A signalling disc on a rover's roof is turned by a roller chain, and its rate has to differ clearly from those of two other discs. The chain is ISO 606 06B: 9.525 mm pitch, 6.35 mm rollers, 5.72 mm between the inner plates, 166 links. It is driven by a 26-tooth wheel. The other discs turn 0.90 and 1.24 times for each turn of that wheel; this one should turn between 1.5 and 1.6 times. It is carried by a stainless 420 hub with a seat 24 mm in diameter and 6.35 mm long. The chain is kept at about 10 N and runs dry at 462 °C, slowly but most of the time. Make two a year.

Only 17 teeth meet the rate: 26 / 17 = 1.53, while 16 gives 1.63 and 18 gives 1.44. As 17 and 166 share no factor, each roller meets every tooth in turn and the wear is spread.

The pitch circle is 51.8 mm and the tips reach 56.9 mm. A thickness of 4.76 mm leaves about 0.5 mm on each side between the chain's plates. The roller seats have 0.35 mm more radius than the rollers.

Ten newtons ask nothing of the strength, but dry rollers wear the teeth. The wheel is therefore laser-cut from stainless 420, hardened, and ground in the bore. It is pressed on with 0.03 mm of interference. Hub and wheel are of one steel, so the fit stays the same in the heat. The body is solid, with 10.7 mm between the bore and the roller seats.

The model, in build123d:

```python
"""Chain wheel 17."""

from collections import namedtuple
from math import cos, dist, hypot, pi, radians, sin, sqrt
from build123d import *

def polar(r, angle, about=(0, 0)):
    return (about[0] + r * cos(radians(angle)), about[1] + r * sin(radians(angle)))


LEVER_T = 4.76
PRESS = 0.03
SEAT_D = 24
SIGNAL_X = -150
SPINDLE_X = 137
REFLECTOR_Y = 165
SPINDLE_Y = REFLECTOR_Y - 12
Shutter = namedtuple("Shutter", "at z turn teeth spindle")
SHUTTER_LOW, SHUTTER_STEP = 808.5, 7.5
SHUTTERS = {"near rear": Shutter((SIGNAL_X + SPINDLE_X, -SPINDLE_Y), SHUTTER_LOW + SHUTTER_STEP, 198, 26, "Clock spindle"),
            "far rear": Shutter((SIGNAL_X + SPINDLE_X, SPINDLE_Y), SHUTTER_LOW, 35, 29, "Rear spindle"),
            "far front": Shutter((SIGNAL_X - SPINDLE_X, SPINDLE_Y), SHUTTER_LOW + 3 * SHUTTER_STEP, 283, 21, "Front spindle"),
            "near front": Shutter((SIGNAL_X - SPINDLE_X, -SPINDLE_Y), SHUTTER_LOW + 2 * SHUTTER_STEP, 172, 17, "Short front spindle")}
SMALL_LINK = 9.525
SMALL_ROLLER = 6.35


def outline(points):
    """A face through corners; a pair of points is an arc through the first to the second."""
    edges, here = [], points[0]
    for p in [*points[1:], points[0]]:
        arc = not isinstance(p[0], (int, float))
        if arc or dist(here, p) > 1e-6:
            edges.append(Edge.make_three_point_arc(here, *p) if arc else Edge.make_line(here, p))
        here = p[1] if arc else p
    return Face(Wire(edges))


def pitch_radius(link, z):
    return link / 2 / sin(pi / z)


def sprocket_outline(z, link, roller, tip, lean=30):
    """A chain wheel's outline, with a roller's seat on +x; its flanks lean away from the seat."""
    r, seat, points = pitch_radius(link, z) + 0.33, roller / 2 + 0.35, []
    for k in range(z):
        turn = 360 * k / z
        centre, flanks = polar(r, turn), []
        for s in (-1, 1):
            p, way = polar(seat, turn + s * (90 + lean), centre), turn + s * lean
            along = p[0] * cos(radians(way)) + p[1] * sin(radians(way))
            flanks.append((p, polar(sqrt(along ** 2 + tip ** 2 - hypot(*p) ** 2) - along, way, p)))
        crest = flanks[0][1]
        points += [(polar(tip, turn - 180 / z), crest) if k else crest, flanks[0][0], (polar(r - seat, turn), flanks[1][0]), flanks[1][1]]
    return outline([*points, (polar(tip, -180 / z), points[0])])


z = SHUTTERS["near front"].teeth

with BuildPart() as part:
    with BuildSketch():
        add(sprocket_outline(z, SMALL_LINK, SMALL_ROLLER, pitch_radius(SMALL_LINK, z) + 0.4 * SMALL_ROLLER, 22))
        Circle((SEAT_D - PRESS) / 2, mode=Mode.SUBTRACT)
    extrude(amount=LEVER_T)

result = part.part
```
